- Anchors one end of a lid's friction hinge to a plastic case.
- Datum: middle of the foot face; z up, y to the rear.
- Hinge shaft along x, axis at z 10: 9 mm across, with a flat 8 mm long that faces down, 4 mm from the axis. The shaft must not turn in the bracket.
- The foot stands on two small bosses at y ±5.5. Fixing is from below, with M3 screws.
- Friction torque is 0.6 N·m, in both directions.
- A cover encloses it. Behind the axis the cover's inner face is 12 mm away at foot height and leans in by 20°.
- Wires leave through the hollow shaft's end, which must stay open.
- Two per instrument, 3,000 a year.

A small solid block resists the torque best, and plate 8 mm thick gives one without machining the outline. It matches the length of the shaft's flat, and leaves 2 mm of steel on each side of an M4 hole drilled into its edge.

The top is a 6.5 mm radius round the shaft, and the flanks slope 20° like the cover. The foot widens to 21 mm. The wall round the bore is 2 mm. The bore is drilled and reamed to 9.03 mm, because play there would be felt at the lid's front edge.

An M4 set screw rises from the foot and clamps the flat. It is hidden once the bracket is mounted. Two M3 threads flank it, 11 mm apart. The friction torque puts at most 600 / 11 = 55 N on each. Mild steel is enough for that, zinc plated against damp.

CAD program (build123d, mm):

```python
"""Hinge bracket. Drawn lying flat: x to the rear, y up from the foot, z along the shaft, with the origin on one side face, 4 mm from the foot's middle. A set screw from the foot clamps the pivot's flat."""

import math
from build123d import *

TOP = 92
HINGE_Z = 104
LID_SLOPE = 20
PIVOT_D = 9
BRACKET_T = 8
BRACKET_Z = TOP + 2
BRACKET_PITCH = 11
BRACKET_TAP = 5
EAR_R = 6.5
EAR_HOLE = PIVOT_D + 0.03


def tan(angle):
    return math.tan(math.radians(angle))


def bracket_outline():
    """A round top about the hinge axis, on flanks that slope as the cover's back does."""
    axis = Vector(0, HINGE_Z - BRACKET_Z)
    shoulder = axis + Vector(EAR_R, 0).rotate(Axis.Z, LID_SLOPE)
    foot = shoulder.X + shoulder.Y * tan(LID_SLOPE)
    with BuildSketch() as outline:
        with BuildLine():
            Polyline(shoulder, (foot, 0), (-foot, 0), (-shoulder.X, shoulder.Y))
            ThreePointArc((-shoulder.X, shoulder.Y), (0, axis.Y + EAR_R), shoulder)
        make_face()
        fillet(outline.vertices().group_by(Axis.Y)[0], 0.5)
    return outline.sketch


with BuildPart() as bracket:
    extrude(bracket_outline(), BRACKET_T, dir=(0, 0, 1))
    with Locations((0, HINGE_Z - BRACKET_Z)):
        Hole(EAR_HOLE / 2)
    with Locations(Plane.XZ.shift_origin((0, 0, BRACKET_T / 2))):
        Hole(2, HINGE_Z - BRACKET_Z)
        with GridLocations(BRACKET_PITCH, 0, 2, 1):
            Hole(1.5, BRACKET_TAP)
            Hole(1.25, BRACKET_TAP + 1.2)

result = bracket.part
```
